The cloth sleeve over a robot's arm ends at the wrist, where a 24 mm wide elastic strap needs something firm to pull against. Inside are two metal plates whose outer faces stand 34.5 mm either side of the wrist's roll axis; on each, two M4 cap screws, with heads 7 mm wide and 4 mm high, hold the wrist together at 11 mm above and below the axis and 10 mm in from the strap's edge on the elbow's side, and must clamp metal only. Between the plates, the mechanism reaches 37 mm above the axis and 26.5 mm below. Over the cloth the wrist should stay under 90 mm across, and nothing sharp may rub through 1 mm nylon. Volume is 25 a year.

A closed ring with large corner radii gives strap and cloth a smooth seat. It is 24 mm long, as wide as the strap, with a 2 mm wall, and measures 80 x 76 mm outside. Its middle lies about 4 mm above the roll axis, because the mechanism reaches higher than it hangs; 2.8 mm stay free at the top. Left square, the ring's end edges and the rims of its four holes would chafe the cloth as the wrist moves. So the outer end edges are rounded by 1 mm and the holes' outer rims by 0.5 mm.

Plastic under the M4 heads would creep and loosen the wrist. So the collar has pads that reach in to the plates, with 7.35 mm holes that let the heads through to the metal. The heads then stand 4 mm deep in the pads and hold the collar in place, with no screws of its own. Cloth drawn tight over the rounded rims passes 1.5 mm above them, and still 0.6 mm at the lower edges of the lower pair, where the ring begins to curve.

PA12 is sintered: ring and pads come out in one piece, with no tool for 25 a year.

CAD program (build123d, mm):

```python
"""Cuff collar. Held by the heads of the wrist's four M4 screws, which stand in its holes and clamp metal only.

The origin is the middle of the ring's end toward the elbow, 3.8 above the roll axis; x points up, y across the wrist and z along the roll axis toward the hand.
"""

import math
from build123d import *

ADD, CUT, KEEP = Mode.ADD, Mode.SUBTRACT, Mode.INTERSECT
PLAN, SIDE, FRONT = Plane.XY, Plane.YZ, Plane.XZ  # outlines in (x, y), (y, z) and (x, z); FRONT's depth runs toward -y
SIDES = (1, -1)
CLEAR = {2.2: 2.5, 2.5: 2.8, 2.9: 3.3, 3: 3.4, 4: 4.5, 5: 5.5, 6: 6.6}  # clearance holes
SLIP_FIT = 0.35
COMB_Y = 100
COMB_T = 8
LEADS = {"arm": 6, "hand": 4, "tool": 3}
ANCHOR_D = 13.5
ANCHOR_LONG = 10
STALK_T = 3
LEAD_NIP = 0.5
COMB_ANCHOR = (18, 88)
YAW_Y, YAW_POSE = 70, 8
SHOULDER, UPPER_LONG, FORE_LONG = (-50, 420), 200, 273
UPPER_POSE = 19
FORE_POSE = 145
WRIST_POSE = 210
INNER_X, INNER_T, OUTER_X, OUTER_T = 25, 3, 30.5, 4  # link plates
ROLL_FACE = 98
ELBOW_ANCHOR = (18, -38)
WRIST_ANCHOR = (52, -20)
SOCKET_PITCH = 8.5
ROLL_SCREWS = [(y, ROLL_FACE + 4.5) for y in (-11, 11)]
CLOTH_T = 1
CORNER = 0.66
STRAPS = {"Shoulder strap": ((-99, 391, 74, 91, 41), 21), "Upper strap": ((55, 477, 30, 84, 46), 22), "Elbow strap": ((63, 498, 91, 126, 54), 21),
          "Forearm strap": ((-40, 551, 137, 78, 42), 30), "Cuff strap": ((-147, 565, 210, 78, 41), 24)}  # first row, width
COLLAR_ROW, COLLAR_H = (-87, 340, 90, 81, 38), 14


def box(x0, y0, x1, y1):
    return [(x0, y0), (x1, y0), (x1, y1), (x0, y1)]


def polar(r, angle, centre=(0, 0)):
    return (centre[0] + r * math.cos(math.radians(angle)), centre[1] + r * math.sin(math.radians(angle)))


def aim(at, way, across=None):
    """A place whose z points along way."""
    return Location(Plane(at, x_dir=across, z_dir=way))


def sideways(points, x, way):
    return [aim((x, y, z), (way, 0, 0), (0, 1, 0)) for y, z in points]


def on_both_sides(points, x, way=1):
    return [place for s in SIDES for place in sideways(points, s * x, s * way)]


def outline_sketch(plane, outline, radius=0):
    with BuildSketch(plane) as sketch:
        Polygon(*outline, align=None)
        if radius:
            fillet(vertices(), radius)
    return sketch.sketch


def prism(plane, outline, start, end, mode=ADD, radius=0):
    """Extrudes an outline from start to end along the plane's normal."""
    extrude(outline_sketch(plane.offset(start), outline, radius), end - start, dir=plane.z_dir, mode=mode)


def rounds(places, d, start, end, mode=ADD):
    """A boss or a hole on the z axis of each place."""
    add([Solid.make_cylinder(d / 2, end - start, Plane(place).offset(start)) for place in places], mode=mode)


def holes(places, d, deep, above=0.0):
    rounds(places, d, -deep, above, CUT)


def slot(plane, a, b, wide, start, end, mode=CUT):
    with BuildSketch(plane.offset(start)) as sketch:
        SlotCenterPoint(((a[0] + b[0]) / 2, (a[1] + b[1]) / 2), b, wide)
    extrude(sketch.sketch, end - start, dir=plane.z_dir, mode=mode)


def lead_seat(name, way):
    """Where a lead lies in an anchor."""
    return polar((ANCHOR_D - LEADS[name]) / 2 + LEAD_NIP, way)


def anchor(which):
    """A post with an open seat for each lead. Its stalk holds its first half, and a cable tie goes round the other."""
    place, seats = ANCHORS[which][2:]
    rounds([place], ANCHOR_D, 0, ANCHOR_LONG)
    for name, way in seats:
        slot(Plane(place), lead_seat(name, way), polar(ANCHOR_D, way), LEADS[name], 0, ANCHOR_LONG)


TURRET = Pos(0, YAW_Y, 0) * Rot(0, 0, YAW_POSE)
ARM = TURRET * Location(SIDE)  # x and y are the turret's y and z; z runs along the pitch axes
ELBOW = polar(UPPER_LONG, UPPER_POSE, SHOULDER)
WRIST = polar(FORE_LONG, FORE_POSE, ELBOW)
FORE = ARM * Pos(*ELBOW) * Rot(0, 0, FORE_POSE)
PITCH = ARM * Pos(*WRIST) * Rot(0, 0, WRIST_POSE)
ROLL = TURRET * aim((0, *WRIST), (0, *polar(1, WRIST_POSE)), (1, 0, 0))  # z along the roll axis, y up


def row_frame(row):
    """In the arm's plane: the middle of a sleeve section, with x toward its outer edge, y along the pitch axes and z along the arm."""
    y, z, way, deep, _ = row
    return aim((*polar(deep / 2, way - 90, (y, z)), 0), (*polar(1, way), 0), (*polar(1, way - 90), 0))


GUARDS = {  # row, length, the plates' outer face, screws across the section, the part of the ring that is kept
    "turret": (COLLAR_ROW, COLLAR_H, INNER_X + INNER_T, (-12, 12), (-60, 20)),
    "upper": (STRAPS["Upper strap"][0], 18, OUTER_X + OUTER_T, (-23, -11), (-29, 60)),
    "forearm": (STRAPS["Forearm strap"][0], 16, INNER_X + INNER_T, (2, 15), (-24, 80)),
}
GUARD_SEAT_H = 4
ANCHORS = {  # the body, the frame of the piece that carries it, its place there with x toward the tie's head, and each lead with the way that its seat opens
    "comb": ("hull", Pos(0, COMB_Y, 0), aim((COMB_ANCHOR[0], -COMB_T / 2, COMB_ANCHOR[1]), (0, 1, 0), (0, 0, -1)), [("arm", 90), ("hand", -90)]),
    "turret": ("turret", ARM * row_frame(COLLAR_ROW), Pos(SHOULDER[0] - COLLAR_ROW[0] - COLLAR_ROW[3] / 2, SOCKET_PITCH / 2, 26), [("arm", -90), ("arm", 90)]),
    "upper": ("upper arm", ARM * row_frame(GUARDS["upper"][0]), Pos(3, 0) * Rot(0, 0, 180), [("arm", -90), ("hand", 90)]),
    "elbow": ("forearm", FORE, aim((*ELBOW_ANCHOR, -1.5 * SOCKET_PITCH), (-1, 0, 0), (0, 0, -1)), [("arm", 180)]),
    "forearm": ("forearm", ARM * row_frame(GUARDS["forearm"][0]), Pos(21, 0) * Rot(0, 0, 180), [("arm", 90), ("hand", -90)]),
    "wrist": ("wrist", PITCH, aim((*WRIST_ANCHOR, 0), (-1, 0, 0), (0, -1, 0)), [("hand", -90), ("tool", 90)]),
}


def ring_sketch(row, less, plane=PLAN):
    """A sleeve section, so much smaller all round."""
    *_, deep, half = row
    with BuildSketch(plane) as sketch:
        RectangleRounded(deep - 2 * less, 2 * (half - less), CORNER * half - less)
    return sketch.sketch


def sleeve_guard(row, long, face, screws, kept, hole=CLEAR[3], grip=None, wall_t=2):
    """Holds the cloth off the link, and gives a strap something to pull on."""
    across = [place.position.X for place in screws]
    with BuildPart() as guard:
        extrude(ring_sketch(row, CLOTH_T), long)
        extrude(ring_sketch(row, CLOTH_T + wall_t), long, mode=CUT)
        for s in SIDES:
            prism(PLAN, box(min(across) - 5, s * face, max(across) + 5, s * row[4]), max(screws[0].position.Z - 7, 0), min(screws[0].position.Z + 7, long))
        extrude(ring_sketch(row, CLOTH_T), long, mode=KEEP)
        prism(PLAN, box(kept[0], -60, kept[1], 60), 0, long, KEEP)
        holes(screws, max(hole, 6.5), 0, 25)
        holes(screws, hole, GUARD_SEAT_H)
        if grip:  # a stalk from the ring holds the link's leads
            (x, y, z), wall = ANCHORS[grip][2].position, math.copysign(row[3] / 2 - CLOTH_T - 1, sum(kept))
            near, root = (x + math.copysign(ANCHOR_D / 2 + more, wall) for more in (2, -3))
            prism(FRONT, [(wall, 0), (wall, long), (near, z + ANCHOR_LONG / 2), (root, z + ANCHOR_LONG / 2), (root, z)], -y - STALK_T / 2, -y + STALK_T / 2)
            anchor(grip)
    return guard.part


CUFF = ARM * row_frame(STRAPS["Cuff strap"][0])
CUFF_SEATS = [CUFF.inverse() * ROLL * place for place in on_both_sides(ROLL_SCREWS, OUTER_X + OUTER_T + GUARD_SEAT_H)]

END_ROUND, RIM_ROUND = 1, 0.5  # where the cloth rubs: the ring's outer end edges, and the holes' outer rims

with BuildPart() as collar:
    add(sleeve_guard(*STRAPS["Cuff strap"], OUTER_X + OUTER_T, CUFF_SEATS, (-60, 60), hole=7 + SLIP_FIT))
    curved = collar.edges().filter_by(GeomType.LINE, reverse=True)
    fillet([edge for edge in curved if abs(edge.center().Y) > OUTER_X + OUTER_T + GUARD_SEAT_H], RIM_ROUND)  # only the rims lie further out than the heads
    faces_along = collar.faces().sort_by(Axis.Z)
    fillet([edge for end in (0, -1) for edge in faces_along[end].outer_wire().edges()], END_ROUND)

result = collar.part
```
